Each robot has four two-wheeled bogies, so we need 1,200 a year. This part is the inner wall of a bogie's greased gear case and its link to the hull.

Datum: midway between the axles, x along the case, y up, on the case's joint face. The case is 191 x 49, with M4 threads at (±89, ±18.5). Its cavity is a slot 181 x 42 with round ends. One 28 x 8 bearing for each axle sits in your part at x = ±69.5; only its inner ring turns, and its face is 2 inside the cavity. They must line up with seats in the case. A chain runs in the cavity, from 5.3 inside the joint face. Its tensioning shoe starts 2.5 inside, at x = -20 to 20 and y = 10.4 to 20.4, and needs a flat face on your part to keep it from turning.

On the back, centred at (0, -5), comes a pivot with a 40 flange, a 20 spigot 4 long, and four M4 threads on a 32 circle, 30° above and below x. Two swing stops need M6 threads at (±45.3, -9.9). Worst load: 594 N upward, 97 outside the flange. Outdoors.

Bearing seats, pilot and pivot bore must agree, so I mill them in one set-up from 6061-T6 and face the back afterwards. The plate is 8 thick. A raised pilot of 2 mm fits the case's cavity with 0.06 clearance and sets the two rows of bearings in line.

The seats are 28.02 wide, a sliding fit for rings that stand still, and 8.2 deep, which leaves 0.2 of end play for heat. A 22 mm relief behind keeps the turning inner ring off the floor.

The load's moment is 594 N x 97 mm = 58 N m. Prying about the flange's edge, it pulls the far pair of M4 screws with about 870 N each, which they bear. Their heads lie in counterbores 4.5 deep, clear of the chain, and 5.5 of metal stays under them.

Two pockets 7 deep between pivot and stops save about 18 g each plate.

CAD program (FreeCAD, mm):

```python
"""Bogie plate. Here z = 0 is its back; the case's joint face, the brief's datum, is at z = 8."""

import FreeCAD as App
import Part
from FreeCAD import Vector

SIDES = (1, -1)
UP = Vector(0, 0, 1)
CLEAR = {3: 3.4, 4: 4.5, 5: 5.5, 6: 6.6}  # clearance holes
SUNK_HEAD = (7.5, 4.5)  # counterbore for an M4 cap screw
AXLE_BEARING = (12, 28, 8)  # 6001
SEAT_PLAY = 0.02
AXLE_SEAT = AXLE_BEARING[1] + SEAT_PLAY
WHEEL_D = 120
AXLE_SPAN = 139
PIVOT_Z, BOGIE_SWING = 55, 15  # so low that both wheels stay down up to a grip of 1.26
AXLE_RISE = WHEEL_D / 2 - PIVOT_Z
AXLES = [(s * AXLE_SPAN / 2, 0) for s in SIDES]
PLATE_T = 8
PLATE_PILOT = 2
PLATE_POCKET, PLATE_POCKET_AT = (34, 16, 7), 30
CASE_L = 191
CASE_H = 49
CASE_CORNER = 7
ROOM_R = 21
RING_RELIEF = (22, 8.6)
CASE_SCREWS = [(a * 89, b * 18.5) for a in SIDES for b in SIDES]
END_PLAY = 0.2
PIVOT_D = 20
PIVOT_PCD = 32
DOUBLER_T = 8
STOP_REACH = 45
BUFFER = (14, 24, 10)  # bore, outside, length
FLOOR_Z = 82
DOUBLER_Z = FLOOR_Z - DOUBLER_T


def turned(point, angle):
    return App.Rotation(UP, angle).multVec(point)


def ring(pcd, count=4, start=45):
    return [turned(Vector(pcd / 2, 0, 0), start + k * 360 / count) for k in range(count)]


PIVOT_SCREWS = ring(PIVOT_PCD, 2, 30) + ring(PIVOT_PCD, 2, -30)
STOP_AT = turned(Vector(STOP_REACH, DOUBLER_Z - PIVOT_Z - BUFFER[1] / 2, 0), -BOGIE_SWING)
STOPS = [(s * STOP_AT.x, STOP_AT.y - AXLE_RISE) for s in SIDES]


def drill(shape, places, d, depth=8, above=5):
    return shape.cut([Part.makeCylinder(d / 2, depth + above, place - UP * depth) for place in places])


def slot(length, width, height):
    """A slot along x, centred on the origin, standing on z = 0."""
    r = width / 2
    a = length / 2 - r
    edges = [
        Part.LineSegment(Vector(-a, -r, 0), Vector(a, -r, 0)),
        Part.Arc(Vector(a, -r, 0), Vector(a + r, 0, 0), Vector(a, r, 0)),
        Part.LineSegment(Vector(a, r, 0), Vector(-a, r, 0)),
        Part.Arc(Vector(-a, r, 0), Vector(-a - r, 0, 0), Vector(-a, -r, 0)),
    ]
    return Part.Face(Part.Wire([e.toShape() for e in edges])).extrude(UP * height)


def gear_room(height, play=0):
    return slot(AXLE_SPAN + 2 * ROOM_R - play, 2 * ROOM_R - play, height)


def plate_blank():
    box = Part.makeBox(CASE_L, CASE_H, PLATE_T, Vector(-CASE_L / 2, -CASE_H / 2, 0))
    return box.makeFillet(CASE_CORNER, [e for e in box.Edges if e.BoundBox.ZLength > PLATE_T / 2])


def plate_pockets():
    pocket = slot(*PLATE_POCKET).rotated(Vector(0, 0, 0), UP, 90)
    floor = PLATE_T + PLATE_PILOT - PLATE_POCKET[2]
    return [pocket.translated(Vector(s * PLATE_POCKET_AT, 0, floor)) for s in SIDES]


top = PLATE_T + PLATE_PILOT
seats, pivot = [Vector(x, y, top) for x, y in AXLES], Vector(0, -AXLE_RISE, top)
pivot_screws = [pivot + screw for screw in PIVOT_SCREWS]

plate = plate_blank()
pilot = gear_room(PLATE_PILOT, 0.06).translated(UP * PLATE_T)  # sets the case's seats in line with these
plate = plate.fuse(pilot).removeSplitter()
plate = drill(plate, seats, AXLE_SEAT, AXLE_BEARING[2] + END_PLAY)
plate = plate.makeChamfer(0.5, [e for e in plate.Edges if e.CenterOfMass.z > top - 0.01])
plate = drill(plate, seats, *RING_RELIEF)
plate = plate.cut(plate_pockets())
plate = drill(plate, [pivot], PIVOT_D, top)
plate = drill(plate, pivot_screws, CLEAR[4], top)
plate = drill(plate, pivot_screws, *SUNK_HEAD)
plate = drill(plate, [Vector(x, y, PLATE_T) for x, y in CASE_SCREWS], CLEAR[4])
plate = drill(plate, [Vector(x, y, top) for x, y in STOPS], 6, top)

result = plate
Part.show(result)
```
